Please design the sheet for the stator of a miniature brushless motor. Twelve go into each stack, 144,000 a year in all.

Datum: the shaft's axis. The stack is bonded on a tube 4.96 mm across. Round it turn twelve magnets, 3.2 mm tall, whose inner faces lie on an 11.4 mm circle. Nine coils in three phases are wound in place from 0.2 mm wire, after the stack gets a 0.1 mm insulating coat. The sheets must line up tooth on tooth while they are bonded, before they reach the tube.

At 45,000 rpm the field in the sheet alternates at 4,500 Hz, so losses count.

Loss from eddy currents grows with the square of the thickness, and at 4,500 Hz that decides the sheet: electrical steel rolled to 0.25 mm, thinner than the standard 0.35 mm of M270-35A. Twelve make 3.0 mm, 0.1 mm short of the magnets at each end. At 144,000 a year a progressive die pays.

The outside is 11 mm, for an air gap of 0.2 mm, and the 5 mm bore leaves room for adhesive. Nine teeth, 1 mm wide, end in shoes 0.5 mm thick. The 1 mm gaps between shoes are still 0.8 mm after coating, enough for the wire to pass.

Each tooth's flux splits two ways in the inner ring, which needs half a tooth's width and has 0.65 mm. A half-round notch in the bore, 0.5 mm across, lines the sheets up on a keyed mandrel. It lies behind a tooth, where the steel is deepest. Corners of 0.15 mm spare the die and the coating.

CAD program (FreeCAD, mm):

```python
"""Stator sheet."""

import math

import FreeCAD as App
import Part
from FreeCAD import Vector

TUBE_D = 5
STATOR_D = 11
SHEET_T = 0.25
TEETH = 9
YOKE_D, TOOTH_W, SHOE_T, SLOT_GAP, SLOT_R = 6.3, 1, 0.5, 1, 0.15
KEY_NOTCH_D = 0.5  # the sheets are stacked and bonded on a keyed mandrel


def polar(r, a):
    return Vector(r * math.cos(a), r * math.sin(a), 0)


yoke_r = YOKE_D / 2
outer_r = STATOR_D / 2
inner_r = outer_r - SHOE_T
pitch = 2 * math.pi / TEETH

# half angles of one tooth, seen from the centre
root_a = math.asin(TOOTH_W / 2 / yoke_r)
neck_a = math.asin(TOOTH_W / 2 / inner_r)
inner_a = pitch / 2 - math.asin(SLOT_GAP / 2 / inner_r)
outer_a = pitch / 2 - math.asin(SLOT_GAP / 2 / outer_r)

# corners of the outline as (radius, angle), counterclockwise
corners = []
for i in range(TEETH):
    a = i * pitch
    corners += [
        (yoke_r, a - root_a),
        (inner_r, a - neck_a),
        (inner_r, a - inner_a),
        (outer_r, a - outer_a),
        (outer_r, a + outer_a),
        (inner_r, a + inner_a),
        (inner_r, a + neck_a),
        (yoke_r, a + root_a),
    ]
corners.append((yoke_r, 2 * math.pi - root_a))

# corners on the same radius are joined by an arc, the others by a line
edges = []
for (r1, a1), (r2, a2) in zip(corners, corners[1:]):
    if r1 == r2:
        curve = Part.Arc(polar(r1, a1), polar(r1, (a1 + a2) / 2), polar(r2, a2))
    else:
        curve = Part.LineSegment(polar(r1, a1), polar(r2, a2))
    edges.append(curve.toShape())

outline = Part.Face(Part.Wire(edges))
sheet = outline.extrude(Vector(0, 0, SHEET_T))
sheet = sheet.makeFillet(SLOT_R, [e for e in sheet.Edges if e.BoundBox.ZLength > SHEET_T / 2])

bore = Part.makeCylinder(TUBE_D / 2, SHEET_T + 2, Vector(0, 0, -1))
notch = Part.makeCylinder(KEY_NOTCH_D / 2, SHEET_T + 2, Vector(TUBE_D / 2, 0, -1))
# turn the seam of the notch into the bore, so its wall stays one face
notch.rotate(Vector(TUBE_D / 2, 0, 0), Vector(0, 0, 1), 180)
sheet = sheet.cut(bore).cut(notch)

result = sheet
Part.show(result)
```
